- Covers the top of a wire cutter's slideway, keeps clippings out and lets oil in once a shift.
- Datum: on the cutter block's top, the corner between the drive box (right) and the base plate (rear). x runs left, y forward, mm.
- Block top: x 0 to 23, y 0 to 42. The box's face stands 3 above it along x = 0.
- Slideway, open at the top: x 0 to 13, y 13 to 37.
- Two slides move up and down in it. They meet at x 6 and come within 0.7 of the block's top, so nothing may hang into the way.
- The block has M3 threads, 7.5 deep, at x 18, y 7 and 35.
- No load beyond a hand's touch.
- 500 a year.

A flat plate does this job. I laser-cut it from 3 mm S235, then drill, countersink and blue it.

It covers the whole block top, 23 × 42 mm, so the way is closed and the block's walls support the plate on three sides. Its 3 mm thickness brings it level with the box and leaves no ledge for clippings. It also leaves 1.34 mm of metal under the countersinks, so the screw heads lie flush. The underside is plain, since the slides come within 0.7 mm.

The two M3 holes lie on the left, where the block has metal beside the way.

A 3 mm oil hole sits at x 6, y 25, over the joint between the slides and in the middle of their width. Oil dropped there runs down between the two running faces.

The part in build123d (millimetres):

```python
"""Cutter cap. x runs right and y rearward, both opposite to the brief's; z runs up from the block's top. The brief's datum is at (-17, -10, 0)."""

from build123d import *

WIRE_Y = -35
BLOCK_LEFT = -40
SHEAR = -23
WAY_RIGHT = -17
CAP_T = 3
CUTTER_BASE_T = 10
CUTTER_FRONT = 52
CAP_SCREWS, CAP_SCREW_X = (17, 45), -35
CLEAR = {3: 3.4, 4: 4.5, 5: 5.5, 6: 6.6}
LOW = (Align.CENTER, Align.CENTER, Align.MIN)


def aimed(at, way):
    return Location(Plane(origin=at, z_dir=way))


def block(x, y, z, mode=Mode.ADD):
    """A box between pairs of coordinates."""
    with Locations((min(x), min(y), min(z))):
        Box(*(abs(b - a) for a, b in (x, y, z)), align=Align.MIN, mode=mode)


def bore(points, d, z0, z1):
    """Holes along z between two levels."""
    with Locations(*[(x, y, min(z0, z1)) for x, y in points]):
        Cylinder(d / 2, abs(z1 - z0), align=LOW, mode=Mode.SUBTRACT)


def drill(points, way, d, depth):
    """Holes that enter at points and run along way."""
    with Locations(*[aimed(p, way) for p in points]):
        Cylinder(d / 2, depth, align=LOW, mode=Mode.SUBTRACT)


def countersink(points, way, d, depth):
    """Clearance holes for ISO 10642 screws of size d."""
    drill(points, way, CLEAR[d], depth)
    with Locations(*[aimed(p, way) for p in points]):
        Cone(1.12 * d, d / 2, 0.62 * d, align=LOW, mode=Mode.SUBTRACT)


with BuildPart() as cap:
    block((BLOCK_LEFT, WAY_RIGHT), (-CUTTER_FRONT, -CUTTER_BASE_T), (0, CAP_T))
    countersink([(CAP_SCREW_X, -z, CAP_T) for z in CAP_SCREWS], (0, 0, -1), 3, CAP_T)
    bore([(SHEAR, WIRE_Y)], 3, 0, CAP_T)  # oil hole

result = cap.part
```
